- Job: carries the left track drive of a small tracked carrier. The sprocket's bearing housing sits on its outer face, and it closes the gear case on its inner face.
- Datum: sprocket axis on the outer face; x to the rear, y up.
- Above: underside of a frame rail at y = 116. Below: top of a cross tube at y = -88, from x = -85 to -25. Both are steel, and it is fixed to both for good.
- Housing: 72 mm spigot, 7 long, on the datum; four M8 screws on a 100 mm circle at 45°.
- Gear case: outline of radius 86 about the datum and 61 about x = 94.5. M6 screws at (0, ±80), (-69.3, ±40), (129.9, ±42.1), put in from outside. 6 mm dowels at (-78.8, 13.9) and (147.6, -14.2).
- Loads: 270 Nm peak; 2.9 kN of track pull 95 mm outboard; about 12 kg of drive inboard.
- Mud and rain. 20 a year.

The gears and the shaft both take their position from this plate, so the holes matter more than the outline. The outline is laser-cut from S355, which welds well to the frame. The bore, dowel holes and screw holes then follow on the mill, before welding, so the bore and face can locate the plate in the jig.

It is 8 mm thick. That gives the housing's M8 screws one diameter of thread without nuts inside the gear case, and is 1 mm more than the spigot's length.

The edge follows the gear case 2 mm outside it, with radii of 88 and 63, so the joint is backed all round. Straight tangents run from there to a top edge 150 long under the rail and a foot 110 long. The six M6 holes are 6.6 mm clearance holes, since those screws thread into the case. The bore is chamfered outside and the dowel holes inside, where their mates enter.

CAD program (build123d, mm):

```python
"""Left drive plate."""

import math
from functools import cache
from build123d import *

SPROCKET_X = 55
SPROCKET_Z = 234
LEAD_IN = 0.5
CROSS_XS = (110, 280, 662)
CROSS_W = 60
CROSS_TOP = 146
TUBE = 40
RAIL_Z = 370
RAIL_UNDER = RAIL_Z - TUBE / 2
PLATE_T = 8
PLATE_BORE = 72
PLATE_TOP = (-10, 140)
MODULE = 3
WHEEL_TEETH = 45
PINION_TEETH = 18
CENTRES = MODULE * (WHEEL_TEETH + PINION_TEETH) / 2
CASE_R = 86
CASE_END_R = 61
CASE_WALL = 12
DOWEL_D = 6
HOUSING_PCD = 100


def polar(r, angle, x=0, y=0):
    return x + r * math.cos(math.radians(angle)), y + r * math.sin(math.radians(angle))


def tangents(circles):
    """For circles (x, y, r) in anticlockwise order: the outward direction of the straight that leaves each one."""
    return [math.degrees(math.atan2(b[1] - a[1], b[0] - a[0]) - math.acos((a[2] - b[2]) / math.dist(a[:2], b[:2])))
            for a, b in zip(circles, [*circles[1:], circles[0]])]


def wrap(*circles, plane=Plane.XY):
    """The outline that a band takes round circles (x, y, r); r = 0 is a corner."""
    leaves = tangents(circles)
    with BuildSketch(plane) as outline:
        with BuildLine():
            for k, (x, y, r) in enumerate(circles):
                nx, ny, nr = circles[(k + 1) % len(circles)]
                if r:
                    CenterArc((x, y), r, leaves[k - 1], (leaves[k] - leaves[k - 1]) % 360)
                Line(polar(r, leaves[k], x, y), polar(nr, leaves[k], nx, ny))
        make_face()
    return outline.sketch


CASE_SCREWS = [*(polar(CASE_R - CASE_WALL / 2, a) for a in (90, 150, 210, 270)), *(polar(CASE_END_R - CASE_WALL / 2, a, CENTRES) for a in (-50, 50))]
CASE_DOWELS = [polar(CASE_R - CASE_WALL / 2, 170), polar(CASE_END_R - CASE_WALL / 2, -15, CENTRES)]  # they pass the shaft's bolt as the drive slides in
HOUSING_SCREWS = [polar(HOUSING_PCD / 2, a) for a in range(45, 360, 90)]


def drive_plate(side):
    """Carries the bearing housing outside and closes the gear case inside."""
    top, foot = RAIL_UNDER - SPROCKET_Z, CROSS_TOP - SPROCKET_Z
    t0, t1 = sorted(-side * (x - SPROCKET_X) for x in PLATE_TOP)
    f0, f1 = sorted(-side * (x - SPROCKET_X) for x in (SPROCKET_X - 25, CROSS_XS[0] + CROSS_W / 2))
    with BuildPart() as plate:
        extrude(wrap((f0, foot, 0), (f1, foot, 0), (CENTRES, 0, CASE_END_R + 2), (t1, top, 0), (t0, top, 0), (0, 0, CASE_R + 2)), -PLATE_T)
        CounterSinkHole(PLATE_BORE / 2, PLATE_BORE / 2 + LEAD_IN, counter_sink_angle=90)
        with Locations(*HOUSING_SCREWS):
            Hole(4)  # M8
        with Locations(*CASE_SCREWS):
            Hole(3.3)
        with Locations(*(Pos(x, y, -PLATE_T) * Rot(180, 0, 0) for x, y in CASE_DOWELS)):
            CounterSinkHole(DOWEL_D / 2 + 0.01, DOWEL_D / 2 + 2 * LEAD_IN, counter_sink_angle=90)
    return plate.part


@cache
def make_left_drive_plate():
    return drive_plate(1)


result = make_left_drive_plate()
```
